Closing the top of a gripper's air cylinder, this cap is held down only by a DIN 472 34 x 1.5 retaining ring on its top face, against 814 N of air and springs. Below that face the cylinder has a 34 mm seat to 1.7 mm, a ramp to 3.1 mm, a 32 mm bore to 7.5 mm and a 34 mm relief beyond, where air enters from the side at 12 mm. A 28 x 2 mm O-ring seals it at 6.9 bar, two nested springs of 22 and 16.6 mm outside diameter end at 3.3 and 2.5 mm, and a rubber ring on the piston, 25 mm inside and 31 mm outside, must be stopped at 13.5 mm; the yearly need is 1,000.

The cap steps down to follow the cylinder. A rim, 33.8 mm in diameter and 1.5 mm thick, lies in the seat with 0.2 mm to spare, so the springs always hold the cap against the ring. A 31.9 mm plug carries the O-ring in the 32 mm bore, below the ring's groove, which the seal therefore passes without being squeezed into it. The groove, 28.8 mm in diameter, squeezes the cord by about a fifth.

Below the plug a 31 mm skirt reaches to 13.5 mm and stops the piston. Its wall meets the rubber ring across most of the ring's width.

With the piston up, the rubber would close off the spring room. A 3 mm cross hole through the skirt at 10.5 mm lets the closing air in. The pocket inside is stepped, so both springs are centred. Being round throughout, the cap is turned from 6061-T6, cross-drilled in a jig and anodised.

The model, in build123d:

```python
"""End cap. Origin on the top face, which the springs hold against the retaining ring."""

from build123d import *

BODY_H, HOUSING_H = 53.5, 32
EDGE = 0.3  # broken edges and small lead-ins
BORE = 32
STROKE = 8  # of the piston and of each jaw
FLOOR = 11
SEAT_D = 34
RING_T = 1.5
RING_DEPTH = 1.5
CAP_GROOVE_D = 28.8
CAP_GROOVE_W = 2.65
PISTON_H = 14
BUMPER_T = 2
CAP_D = SEAT_D - 0.2
CAP_RIM = 1.5
CAP_ROOF = 2.5
CAP_PLUG_D, CAP_PLUG, CAP_LEAD, CAP_GROOVE_DEPTH = BORE - 0.1, 7.5, 1, 6.3  # the seal lies in the bore, so it passes the ring's groove free
SKIRT_D, AIR_HOLE_D, AIR_HOLE_DEPTH = 31, 3, 10.5
OUTER_POCKET_D, INNER_POCKET_D, POCKET_STEP = 22.6, 17, 0.8
TOP_Z = HOUSING_H + BODY_H
FLOOR_Z = HOUSING_H + FLOOR
PISTON_Z = FLOOR_Z + BUMPER_T
CAP_Z = TOP_Z - RING_DEPTH - RING_T
CAP_H = CAP_Z - (PISTON_Z + PISTON_H + BUMPER_T + STROKE)
DOWN = (Align.CENTER, Align.CENTER, Align.MAX)


def mouths(points, z=None, facing=(0, 0, 1)):
    """Places for holes in a face that looks along facing."""
    return Locations(*[Plane(p if z is None else (*p, z), z_dir=facing) for p in points])


def plain_hole(d, depth, lead=EDGE):
    """A hole with a 90 degree lead-in."""
    CounterSinkHole(d / 2, d / 2 + lead, depth, counter_sink_angle=90)


def groove(inner_d, outer_d, z, width):
    """Cuts a ring of rectangular section about the z axis, from z upward."""
    with BuildSketch(Plane.XZ) as section:
        with Locations((inner_d / 2, z)):
            Rectangle((outer_d - inner_d) / 2, width, align=Align.MIN)
    revolve(section.sketch, Axis.Z, mode=Mode.SUBTRACT)


def rims(part, *places):
    """The circular edges of a turned piece, each given by (diameter, z)."""
    circles = part.edges().filter_by(GeomType.CIRCLE)
    return [e for e in circles for d, z in places if abs(e.radius - d / 2) < 1e-4 and abs(e.arc_center.Z - z) < 1e-4]


with BuildPart() as cap:
    Cylinder(CAP_D / 2, CAP_RIM, align=DOWN)
    # The plug carries the seal, and the skirt stops the piston when the jaws are open
    Cylinder(CAP_PLUG_D / 2, CAP_PLUG, align=DOWN)
    Cylinder(SKIRT_D / 2, CAP_H, align=DOWN)
    with Locations((0, 0, -CAP_PLUG)):
        Cone(SKIRT_D / 2, CAP_PLUG_D / 2, CAP_LEAD, align=DOWN)
    chamfer(rims(cap, (CAP_D, 0), (SKIRT_D, -CAP_H)), EDGE)
    groove(CAP_GROOVE_D, SEAT_D, -CAP_GROOVE_DEPTH, CAP_GROOVE_W)

    # Stepped spring pocket and the air holes into it
    with mouths([(0, 0)], -CAP_H, (0, 0, -1)):
        plain_hole(OUTER_POCKET_D, CAP_H - CAP_ROOF - POCKET_STEP)
        Cylinder(INNER_POCKET_D / 2, CAP_H - CAP_ROOF, align=DOWN, mode=Mode.SUBTRACT)
    with mouths([(0, 0)], -AIR_HOLE_DEPTH, (0, 1, 0)):
        Hole(AIR_HOLE_D / 2)

result = cap.part
```
